A small radio receiver has to ride inside a quadcopter, out of the way of its flight boards. It is to hang under the roof. Datum: frame centre, tail toward +y, heights measured down from the roof's underside, mm.

- Two posts at (±15, 26.5), knurled to 6 diameter over their top 5 and 5 below that.
- The receiver is 18 × 11 in a thin sleeve, with leads and an antenna wire.
- Flight boards end at y 19. From y 38 on, a video unit leaves 10 of height under the roof.
- The holder goes on from above before the roof is fitted.
- It must not slide down in a crash: about 2 N.
- No screws to spare, no flexible plastic.
- 300 a year.

With no screws allowed, the holder has to grip the posts. It is printed in PA12, which needs a slit to spring.

Each collar is 8.8 mm outside and has three flats 5.7 mm across. On the 6 mm knurl the flats force the 0.8 mm slit open, and one flat presses the post into the vee of the other two. I estimate 14 N before it slides. Bores printed 0.25 mm large may leave only 2 N, so the fit is to be tested.

The tray measures 20 × 12.4 mm inside and 6.4 mm deep, with 1.1 mm walls and floor. It needs no lid, because the roof closes it. Centred at y 31, it lies behind the boards, and at 7.5 mm high it passes over the video unit. Notches 4 mm wide, front and back, let the leads and the antenna out.

The model, in CadQuery:

```python
"""Receiver holder. A tray that the top plate closes, hung by two slit collars on the standoffs' knurls.

x and y are the frame's. z runs up from the holder's underside; the roof's underside is at z = COLLAR_H.
"""

import cadquery as cq

THIN_R = 0.8
CLIP_D = 8.8  # printed collar on a standoff
CLIP_R, CLIP_SLIT = 2.5, 0.8  # it is slit, and grips the knurl with three flats, which open its jaw
COLLAR_BORE = 5.7
REAR_POST = (15, 26.5)
COLLAR_H, COLLAR_JAW, COLLAR_SLIT = 7.5, 90, 135  # height, and where the jaw and the slit lie, in degrees from +x
TRAY_W, TRAY_L, TRAY_Y, TRAY_WALL, TRAY_R = 20, 12.4, 31, 1.1, 1.9  # inside; takes an 18 x 11 nano receiver in its sleeve
NOTCH_W, NOTCH_DEPTH = 4, 2  # for its leads and antenna


def pair(*points):
    return [(side * x, y) for x, y in points for side in (1, -1)]


def clip_bores(post, bore, jaw, slit):
    """The bores of two slit collars on a pair of standoffs. The flat toward jaw presses each standoff into the vee of the other two."""
    flats = (
        cq.Workplane("XY")
        .polygon(3, 2 * bore)
        .extrude(COLLAR_H)
        .edges("|Z")
        .fillet(CLIP_R)
        .rotate((0, 0, 0), (0, 0, 1), jaw + 180)
    )
    gap = (
        cq.Workplane("XY")
        .center(bore / 2, 0)
        .rect(CLIP_D - bore + CLIP_SLIT / 2, CLIP_SLIT)
        .extrude(COLLAR_H)
        .rotate((0, 0, 0), (0, 0, 1), slit)
    )
    return flats.union(gap).translate((*post, 0)).mirror("YZ", union=True)


tray = (
    cq.Workplane("XY", origin=(0, TRAY_Y, 0))
    .rect(TRAY_W + 2 * TRAY_WALL, TRAY_L + 2 * TRAY_WALL)
    .extrude(COLLAR_H)
    .edges("|Z")
    .fillet(TRAY_R)
)
arms = cq.Workplane("XY", origin=(0, TRAY_Y - TRAY_L / 2 - TRAY_WALL, 0)).box(
    2 * REAR_POST[0], CLIP_D / 2, COLLAR_H, centered=(True, False, False)
)
collars = cq.Workplane("XY").pushPoints(pair(REAR_POST)).circle(CLIP_D / 2).extrude(COLLAR_H)
pocket = (
    cq.Workplane("XY", origin=(0, TRAY_Y, TRAY_WALL))
    .rect(TRAY_W, TRAY_L)
    .extrude(COLLAR_H)
    .edges("|Z")
    .fillet(THIN_R)
)
notches = (
    cq.Workplane("XY", origin=(0, TRAY_Y, COLLAR_H - NOTCH_DEPTH))
    .rect(NOTCH_W, 2 * TRAY_L)
    .extrude(NOTCH_DEPTH)
)

result = (
    tray.union(arms)
    .union(collars)
    .cut(pocket)
    .cut(notches)
    .cut(clip_bores(REAR_POST, COLLAR_BORE, COLLAR_JAW, COLLAR_SLIT))
)
```
